Rear wall of a fan cabinet under a welding table. Cleaned air leaves the machine through it, after passing the motor. Heights z are from the base plate that it stands on, and x is from the cabinet's middle.

- The side walls are 664 mm apart outside. Each has a 30 mm flange turned inward at the rear, and this wall lies against the flanges' inner faces. Their folds take up the outer 3 mm on each side.
- The filter cabinet bears on the top, at z = 485. The side walls have 30 mm top flanges there. A 2 mm deck meets the wall just below.
- Two rails carry a 24 kg fan unit. Their rear ends have tabs of 16 × 2 mm at x = −210 and 180, z = 282.
- A foam lining of 480 × 165 mm is glued inside, its middle at x = −20, z = 385.
- Up to 1,270 m³/h must leave with little loss. Fingers must not reach moving parts, which are over 100 mm away.
- Yearly quantity: 400.

Besides closing the cabinet, this wall lets out 0.353 m³/s and holds the rear ends of two rails. It is 1.5 mm DC01, laser cut, folded once and powder coated.

The sheet is 658 mm wide, so it ends where the side walls' folds begin and lies flat on their flanges. Its top is folded inward by 28.5 mm. That fold fits between the side walls' top flanges and completes the seat for the filter cabinet.

Ninety-eight slots of 60 × 8 mm lie between z = 33 and 237, beside the motor and below the rails and the foam. They have 457 cm², so the air leaves at 0.353 / 0.0457 = 7.7 m/s, with a velocity pressure of about 36 Pa. At 8 mm wide they admit only a fingertip.

Two slots of 16.2 × 2.2 mm take the rails' tabs and set their height before welding.

The model, in FreeCAD:

```python
"""Fan back."""

import FreeCAD as App
import Part
from FreeCAD import Vector
from math import radians, sin, cos

SHEET = 1.5
DECK = 2
SEAM = 0.2  # between folded edges that are welded
CASTOR_H = 82
BASE_T = 6
HALF_W = 332
BACK_Y = 316
FAN_Z = CASTOR_H + BASE_T
FAN_H = 485
TOP_FLANGE = 30
VENT_SLOT, VENT_PITCH, VENT_COUNT, VENT_Z = (60, 8), (70, 15), (7, 14), 135
MOTOR_Z = 395
FAN_RAIL_X = (-210, 180)
MOUNT_H = 24
RAIL_TAB = 16
FAN_RAIL_Z = MOTOR_Z - MOUNT_H - DECK

BACK_WALL = BACK_Y - SHEET  # y of the sheet's outside
INNER_X = HALF_W - 2 * SHEET  # where a wall's bends begin


def cabinet_back(height):
    """It laps inside the sides' rear flanges; its one flange, at the top, lies between theirs."""
    bend_y, bend_z = BACK_WALL - 2 * SHEET, height - 2 * SHEET
    half = HALF_W - TOP_FLANGE - SEAM
    tip = BACK_Y - TOP_FLANGE

    def on_bend(radius, angle):
        a = radians(angle)
        return Vector(-half, bend_y + radius * cos(a), bend_z + radius * sin(a))

    outer = [on_bend(2 * SHEET, a) for a in (0, 45, 90)]
    inner = [on_bend(SHEET, a) for a in (90, 45, 0)]
    tip_top = Vector(-half, tip, height)
    tip_low = Vector(-half, tip, height - SHEET)
    profile = Part.Wire([
        Part.Arc(*outer).toShape(),
        Part.makeLine(outer[2], tip_top),
        Part.makeLine(tip_top, tip_low),
        Part.makeLine(tip_low, inner[0]),
        Part.Arc(*inner).toShape(),
        Part.makeLine(inner[2], outer[0]),
    ])
    flange = Part.Face(profile).extrude(Vector(2 * half, 0, 0))
    web = Part.makeBox(2 * INNER_X, SHEET, bend_z, Vector(-INNER_X, BACK_WALL - SHEET, 0))
    return web.fuse(flange).removeSplitter()


def vent(x, z):
    """A slot with round ends through the back, centred on x and z."""
    r = VENT_SLOT[1] / 2
    c = VENT_SLOT[0] / 2 - r
    y = BACK_WALL
    low_left, low_right = Vector(x - c, y, z - r), Vector(x + c, y, z - r)
    high_left, high_right = Vector(x - c, y, z + r), Vector(x + c, y, z + r)
    outline = Part.Wire([
        Part.makeLine(low_left, low_right),
        Part.Arc(low_right, Vector(x + c + r, y, z), high_right).toShape(),
        Part.makeLine(high_right, high_left),
        Part.Arc(high_left, Vector(x - c - r, y, z), low_left).toShape(),
    ])
    return Part.Face(outline).extrude(Vector(0, -SHEET, 0))


# air outlet
openings = []
for i in range(VENT_COUNT[0]):
    for j in range(VENT_COUNT[1]):
        openings.append(vent((i - (VENT_COUNT[0] - 1) / 2) * VENT_PITCH[0],
                             VENT_Z + (j - (VENT_COUNT[1] - 1) / 2) * VENT_PITCH[1]))

# slots for the fan rails' tabs
tab_w, tab_h = RAIL_TAB + SEAM, DECK + SEAM
tab_z = FAN_RAIL_Z + DECK / 2 - FAN_Z
for x in FAN_RAIL_X:
    openings.append(Part.makeBox(tab_w, SHEET, tab_h,
                                 Vector(x - tab_w / 2, BACK_WALL - SHEET, tab_z - tab_h / 2)))

result = cabinet_back(FAN_H).cut(openings)
Part.show(result)
```
